On a truck our 950 kg transformer is chocked at the wheels, and lashings keep it from tipping. They need eight anchor points near the top of the tank, 9,600 a year. It rides lengthwise, and braking at 0.8 g puts about 0.6 kN on each of the rear four, straight down at its outer end.

Take the tank's upright face and the underside of its rim flange as datums. The flange stands out 37. Below it the face is bare, 5 mm thick steel for 59 mm; under that begins thin sheet, which must not carry load. The lid above overhangs up to 81 from the face, and a hook has to get in beyond it. On one side, a rim clamp's flank is 12.9 from the anchor's centre plane.

It lives outdoors, painted or not as you see fit.

A single bar sticking out of the wall would see 600 × 92 / 98 = 560 MPa at its root. So I bend the bar back on itself: a hairpin of 10 mm round bar with both ends welded to the tank. The bow makes the two legs share the load, roughly 300 × 41 / 98 = 125 MPa in bending, plus about 11 along the legs. S235 is enough.

The upper leg is 81 long and lies under the flange. The bow has a radius of 16 to the bar's axis, which leaves a 22 mm opening. Its inside lies 92 from the tank, 11 beyond the lid's edge, where a hook can enter.

The lower leg slopes down by 6°, so the feet stand about 40 apart instead of 32. Its foot ends 8 mm above the thin sheet, with room for the weld. The bar passes the rim clamp with 7.9 mm to spare.

The model, in FreeCAD:

```python
"""Loop. A tie-down hairpin whose lower leg slopes down to the tank; origin at the end of its upper leg."""

from math import cos, radians, sin
import FreeCAD as App
import Part
from FreeCAD import Vector

TANK_R = 195
LOOP_D = 10
LOOP_R = 16
LOOP_SPLAY = 6
LOOP_REACH = 297
LOOP_LEG = LOOP_REACH - TANK_R - LOOP_R - LOOP_D / 2
LOOP_STRUT = (LOOP_LEG + (LOOP_R - LOOP_D / 2) * sin(radians(LOOP_SPLAY))) / cos(radians(LOOP_SPLAY))

section = Part.Face(Part.Wire(Part.makeCircle(LOOP_D / 2, Vector(0, 0, 0), Vector(0, 1, 0))))
leg = section.extrude(Vector(0, LOOP_LEG, 0))

bow_start = section.translated(Vector(0, LOOP_LEG, 0))
bow_centre = Vector(0, LOOP_LEG, -LOOP_R)
bow = bow_start.revolve(bow_centre, Vector(-1, 0, 0), 180 - LOOP_SPLAY)

bow_end = bow_start.rotated(bow_centre, Vector(-1, 0, 0), 180 - LOOP_SPLAY)
strut = bow_end.extrude(Vector(0, -cos(radians(LOOP_SPLAY)), -sin(radians(LOOP_SPLAY))) * LOOP_STRUT)

result = leg.multiFuse([bow, strut]).removeSplitter()
Part.show(result)
```
